- Job: the furry back of a toy spider, over its works. 200,000 a year.
- Datum: x forward from the tail, z up from the floor, millimetres.
- Joint with the lower shell: z = 22 up to x = 58, 11 from x = 76 to 104, 16 from x = 113.
- 2 mm screws come from below at (68.3, ±8.5) and (109.8, ±6.5); their seats end at z = 13.3. Slightly tapered sockets at (19, ±14), 2.45 across at z = 17.5.
- Dome: 12.8 across, flange 15, at x = 45.5, flange top at z = 44.6, fitted from inside.
- Eyes: six 1.5 pipes, 3.1 apart, at x = 108.5 and 112, on a plate seated at z = 27.8.
- Leg pivots and headings: (101.5, ±13.3) 68°; (93, ±15.5) 90°; (84.3, ±13.3) 110°; (77, ±9.5) 131°. Necks 3.6 wide, up to z = 15.7, swing 7.5° each way.
- Fixed palps: (106.6, ±11) 55°, necks 4.1 wide, up to z = 16.8.
- A nut at (10, 0), top at z = 17.8, must stay in its pocket. The screw in it comes from below and ends at z = 18.3.
- Two rear battery contacts, at x = 13.3, must stay down. Their shoulders begin at y = ±0.4 and end at z = 26.1; solder tags rise past them from y = ±3.8.
- A child leans on it with 50 N.

A shell with this many seats, at 200,000 a year, is an injection moulding. ABS suits it: it is tough and takes the flock's adhesive. The wall is 1.2 mm, and the moulding lies 0.4 mm inside the finished shape to leave room for the pile. The skin has 1.5 degrees of draft and its widest line is at the joint, so it leaves a straight-opening mould.

Four bosses run down to the screw seats, with 1.6 mm pilots for thread-forming screws. The nearest screws stand 49 mm ahead of the rear sockets, so the tail end would gape. Two 2.5 mm pegs reach 5 mm below the joint there and are pressed in.

The dome's hole is 13 mm, 0.2 over the dome, and its flange is glued beneath. The eye holes are 1.7 mm. Notches in the rim let the necks through, and their sides stop the legs. A 3 mm post ends at 18.8 mm, 1 mm above the nut, which therefore cannot climb out. It clears the screw's tip by 0.5 mm. A rib between the solder tags ends 0.1 mm above the contacts' shoulders and keeps them down. The 50 N needs a test.

CAD program (CadQuery, mm):

```python
"""Upper shell."""

import math
import cadquery as cq

BACK_WALL = 1.2
FLOCK = 0.4  # the pile's height
DRAFT, LEAST_DRAFT = 0.75, 0.6  # degrees, on bosses and ribs
SKIN_DRAFT = 1.5
HULL = [  # x, half width, top, bottom
    (3.6, 3, 25, 19.5), (5, 8, 28, 16), (8, 13.2, 31.6, 12.5), (15, 19.5, 37.2, 8.8), (25, 24, 42.8, 5.4), (36, 25.6, 46.5, 3.4), (46, 24.6, 47.7, 3.2),
    (56, 21.3, 46.2, 4.5), (64, 17, 42.2, 6.9), (68.5, 14.4, 38.6, 8), (71.5, 13.5, 34.8, 8.3), (73.6, 14.1, 31.1, 8.2), (78, 17.2, 31.2, 7), (85, 19.8, 31.4, 5.5), (93, 20.6, 31.7, 5),
    (101, 19.4, 31.8, 5.4), (109, 15.7, 31.4, 7), (114, 12, 29.8, 9), (116.2, 9.6, 27.8, 10.6), (117.2, 6.5, 24.5, 12.3)]
FULLNESS = [(0, 2.05, 2.1), (50, 2.2, 2.1), (64, 2.2, 2.1), (78, 2.7, 2.4), (104, 2.7, 2.4), (118, 2.3, 2.3)]  # x, back, belly: 2 is an ellipse
SEAM = [(-60, 22), (58, 22), (76, 11), (104, 11), (113, 16), (180, 16)]  # x, z of the joint between the shells
SEAM_GAP = 0.1
SEAM_PEGS, SEAM_PEG_D, SEAM_PEG_L = [(19, 14), (19, -14)], 2.5, 5  # hold the abdomen shut
SEAM_OVERLAP = 1.2  # each skin's widest line lies so far beyond the seam
JAW_X, JAW_Y, JAW_R, JAW_TOP = 118.2, 4.5, 5.9, 26.8
NUB_X, NUB_R, NUB_TOP = 5.2, 3.7, 31.3
DOME_X = 45.5
DOME_D = 12.8
DOME_SEAT = 44.6
DOME_TOP = 49.7
DOME_FLANGE_D = 15
EYE_D, EYE_PITCH, EYE_ROWS = 1.5, 3.1, [(108.5, 31.7), (112, 30.9)]  # rows: x, top
EYE_SEAT, EYE_PLATE = 27.8, (107.3, 113.6, 3.9)
SCREW_L = 6
PILOT_D = 1.6
BOSS_D = 4
CASE_SCREWS = [(x, side * y) for x, y in ((68.3, 8.5), (109.8, 6.5)) for side in (1, -1)]
CASE_SEAT = 12.1
TAIL_SCREW_X, TAIL_SEAT = 10, 12.3
NUT_POST_D, NUT_POST_Z = 3, TAIL_SEAT + SCREW_L + 0.5  # a post of the back ends just over the screw's tip and keeps the nut in its pocket
CELL_X = 14.8
CELL_Y = 5.4
THIN = 1.1  # inner walls and ribs
LEAF_REACH = 1.5
TAG_W = 3.2
SHOULDER_H = 2.5
BAY_REAR = CELL_X - LEAF_REACH
BAY_TOP = 22.5
ROOF_Z = BAY_TOP + THIN
WELL_X = 93
PLAY = 0.1
PLATE = 1.2
LEG_HUB_D = 4.3
NECK_W = 3.6
NECK_Z = 11.3
NECK_H = 4.4
SWING_STOP = 7.5
LIMBS = {  # hub, heading
    "first": ((101.5, 13.3), 68), "second": ((93, 15.5), 90), "third": ((84.3, 13.3), 110),
    "fourth": ((77, 9.5), 131), "palp": ((106.6, 11), 0)}
PALP_NECK_ANGLE = 55
PALP_NECK_W, PALP_NECK_H = 4.1, 5.5  # the palps take the knocks
SIDES = {"Left": 1, "Right": -1}


def curve(xs, ys):
    """A smooth function through the points that never overshoots them."""
    rates = [(d - c) / (b - a) for a, b, c, d in zip(xs, xs[1:], ys, ys[1:])]
    slopes = [rates[0], *(2 * p * q / (p + q) if p * q > 0 else 0 for p, q in zip(rates, rates[1:])), rates[-1]]

    def value(x):
        x = min(max(x, xs[0]), xs[-1])
        k = min(sum(start <= x for start in xs), len(xs) - 1) - 1
        h = xs[k + 1] - xs[k]
        t = (x - xs[k]) / h
        return (1 + 2 * t) * (1 - t) ** 2 * ys[k] + t * (1 - t) ** 2 * h * slopes[k] + t * t * (3 - 2 * t) * ys[k + 1] + t * t * (t - 1) * h * slopes[k + 1]
    return value


def curves(rows):
    """Each column of a table as a function of the first."""
    first, *others = zip(*rows)
    return [curve(first, column) for column in others]


def evenly(point, start, end, count):
    """The values between start and end at which point() takes even steps."""
    fine = [start + (end - start) * k / 600 for k in range(601)]
    points = [point(t) for t in fine]
    run = [0]
    for a, b in zip(points, points[1:]):
        run.append(run[-1] + math.dist(a, b))
    along = curve(run, fine)
    return [along(run[-1] * k / (count - 1)) for k in range(count)]


def arch(place, half, high, fullness, lean, count=13):
    """Half a rounded section from rim to rim. place(across, up) takes across from -1 to 1 and up from 0 to 1; the flanks lean in by that share of the half width."""
    def spot(turn):
        up = abs(math.sin(turn)) ** (2 / fullness) if 1e-9 < turn < math.pi - 1e-9 else 0
        return (1 - lean * up) * math.copysign(abs(math.cos(turn)) ** (2 / fullness), math.cos(turn)), up
    points = [place(*spot(t)) for t in evenly(lambda t: (spot(t)[0] * half, spot(t)[1] * high), 0, math.pi, count)]
    step = (points[1] - points[0]).Length
    ways = [(place(side * (1 - lean * 0.01), 0.01) - place(side, 0)).normalized() * (side * step) for side in (1, -1)]
    return cq.Edge.makeSpline(points, tangents=ways, parameters=list(range(count)), scale=False)


def closed(edge):
    return cq.Wire.assembleEdges([edge, cq.Edge.makeLine(edge.endPoint(), edge.startPoint())])


def seam_z(x):
    k = sum(start <= x for start, _ in SEAM)
    (x0, z0), (x1, z1) = SEAM[k - 1:k + 1]
    return z0 + (z1 - z0) * (x - x0) / (x1 - x0)


hull_width, hull_top, _ = curves(HULL)
back_fullness, _ = curves(FULLNESS)


def hull_row(x, inset=0):
    """The back at x, so far under the moulding's skin: half width, height of the widest line, depth, fullness, lean."""
    def inside(outline):
        deep = inset + FLOCK
        return min(outline(x + deep * k / 8) - deep * math.sqrt(1 - (k / 8) ** 2) for k in range(-8, 9))
    mid = sum(seam_z(x + k / 2) for k in range(-8, 9)) / 17 - (SEAM_OVERLAP + inset / 2)
    half = inside(hull_width)
    high = inside(hull_top) - mid
    return half, mid, high, back_fullness(x), math.tan(math.radians(SKIN_DRAFT)) * high / half


def hull(inset=0):
    """The back as one solid, from tail to face."""
    sections, deep = [], inset + FLOCK
    for x in evenly(lambda x: (x, hull_width(x), hull_top(x)), HULL[0][0] + deep, HULL[-1][0] - deep, 46 if inset else 68):
        half, mid, high, fullness, lean = hull_row(x, inset)
        sections.append(closed(arch(lambda across, up: cq.Vector(x, half * across, mid + high * up), half, high, fullness, lean)))
    return cq.Workplane(obj=cq.Solid.makeLoft(sections))


def under_seam(lift=0):
    profile = [*((x, z + lift) for x, z in SEAM), (SEAM[-1][0], -60), (SEAM[0][0], -60)]
    return cq.Workplane("XZ").polyline(profile).close().extrude(150, both=True)


def lobe(x, y, radius, base, tip):
    """Half an egg that stands or hangs on its base."""
    turns = [math.radians(15 * k) for k in range(7)]
    way = math.copysign(1, tip - base)
    flank = [(radius * math.cos(t) ** 0.85 if t < turns[-1] else 0, base + (tip - base) * math.sin(t)) for t in turns]
    return (
        cq.Workplane("XZ")
        .spline(flank, tangents=[(-0.04, way), (-1, 0)])
        .lineTo(0, base)
        .close()
        .revolve(360, (0, 0), (0, 1))
        .rotate((0, 0, 0), (0, 0, 1), 180 if x > WELL_X else 0)
        .translate((x, y, 0))
    )


def jaws(inset=0):
    left, right = [
        lobe(JAW_X, y, JAW_R - 1.5 * inset - FLOCK, seam_z(JAW_X) - (0.5 + inset / 4), JAW_TOP - FLOCK - inset)
        for y in (JAW_Y, -JAW_Y)]
    return left.union(right)


def nub():
    return lobe(NUB_X, 0, NUB_R - FLOCK, seam_z(NUB_X) - 0.5, NUB_TOP - FLOCK)


def boss(places, d, root, tip, draft=DRAFT):
    """Round drafted posts or holes from the height root to the height tip, d across at the tip."""
    height = abs(tip - root)
    post = cq.Solid.makeCone(
        d / 2 + height * math.tan(math.radians(draft)), d / 2, height, cq.Vector(0, 0, root), cq.Vector(0, 0, tip - root))
    return cq.Workplane("XY").pushPoints(places).eachpoint(lambda place: post.moved(place))


def bore(places, d, z0, z1):
    return cq.Workplane("XY", origin=(0, 0, z0)).pushPoints(places).circle(d / 2).extrude(z1 - z0)


def lead_in(places, d, z, size=0.25):
    """Chamfers the mouths of holes that run up from the height z."""
    return boss(places, d - 0.2, z - 0.1, z + size + 0.1, draft=45)


def pilot(places, mouth, depth):
    """Drafted holes for thread-forming screws, from the height mouth up."""
    narrowing = 2 * (depth - SCREW_L / 3) * math.tan(math.radians(LEAST_DRAFT))
    return boss(places, PILOT_D - narrowing, mouth - 0.2, mouth + depth, LEAST_DRAFT)


def block(x0, x1, y0, y1, root, tip, draft=DRAFT):
    """A drafted block from the height root to the height tip, with these sizes at the tip."""
    height = abs(tip - root)
    more = height * math.tan(math.radians(draft))
    long, wide = abs(x1 - x0), abs(y1 - y0)
    # the wedge narrows along the plane's y, which points from root to tip
    plane = cq.Plane(((x0 + x1) / 2, (y0 + y1) / 2, (root + tip) / 2), (1, 0, 0), (0, 1 if root > tip else -1, 0))
    return cq.Workplane(plane).wedge(long + 2 * more, height, wide + 2 * more, more, more, long + more, wide + more)


def leg_windows():
    """The notches through which the limbs' necks leave the shell. A leg's is a fan, and stops it; a palp is held."""
    windows = cq.Workplane("XY")
    for name, ((x, y), heading) in LIMBS.items():
        if name != "palp":
            half, high, air, turns = NECK_W / 2 - 0.05, NECK_H, 0.3, (SWING_STOP, -SWING_STOP)
        else:
            half, high, air, turns = (PALP_NECK_W + PLAY) / 2, PALP_NECK_H, PLAY, [PALP_NECK_ANGLE]
        for side in SIDES.values():
            for turn in turns:
                windows.add(
                    block(LEG_HUB_D / 2, 9, -half, half, NECK_Z - 6, NECK_Z + high + air)
                    .rotate((0, 0, 0), (0, 0, 1), side * (heading + turn))
                    .translate((x, side * y, 0)))
    return windows


seam = seam_z(SEAM_PEGS[0][0])
inside = (
    boss([(DOME_X, 0)], DOME_FLANGE_D + 0.4, DOME_TOP, DOME_SEAT)
    .union(boss(CASE_SCREWS, BOSS_D, DOME_SEAT - 4, CASE_SEAT + PLATE, draft=LEAST_DRAFT))
    .union(block(EYE_PLATE[0], JAW_X - 2, -EYE_PLATE[2] - 1.2, EYE_PLATE[2] + 1.2, EYE_SEAT + 6, EYE_SEAT))
    .union(block(BAY_REAR - 0.4, BAY_REAR + 0.6, TAG_W / 2 + 0.5 - CELL_Y, CELL_Y - TAG_W / 2 - 0.5, DOME_SEAT, ROOF_Z + SHOULDER_H + PLAY))  # keeps the rear contacts down
    .union(boss([(TAIL_SCREW_X, 0)], NUT_POST_D, DOME_SEAT, NUT_POST_Z))
    .union(boss(SEAM_PEGS, SEAM_PEG_D + 0.5, DOME_SEAT, seam + SEAM_GAP))
    .intersect(hull(BACK_WALL / 2).union(under_seam(-0.5)))
    .union(boss(SEAM_PEGS, SEAM_PEG_D, seam + SEAM_GAP, seam - SEAM_PEG_L + 0.5, draft=LEAST_DRAFT))
    .union(boss(SEAM_PEGS, SEAM_PEG_D - 1, seam - SEAM_PEG_L + 0.5, seam - SEAM_PEG_L, draft=45))
)
shell = (
    hull()
    .union(jaws())
    .union(nub())
    .cut(under_seam(SEAM_GAP))
    .cut(hull(BACK_WALL))
    .cut(jaws(BACK_WALL))
    .cut(leg_windows())
    .union(inside)
    .cut(bore([(DOME_X, 0)], DOME_D + 2 * PLAY, DOME_SEAT - 1, DOME_TOP))
    .cut(bore([(x, k * EYE_PITCH) for x, _ in EYE_ROWS for k in (-1, 0, 1)], EYE_D + 2 * PLAY, EYE_SEAT - 1, EYE_SEAT + 6))
    .cut(pilot(CASE_SCREWS, CASE_SEAT + PLATE, 14.5))
    .cut(lead_in(CASE_SCREWS, PILOT_D, CASE_SEAT + PLATE))
)

result = shell
```
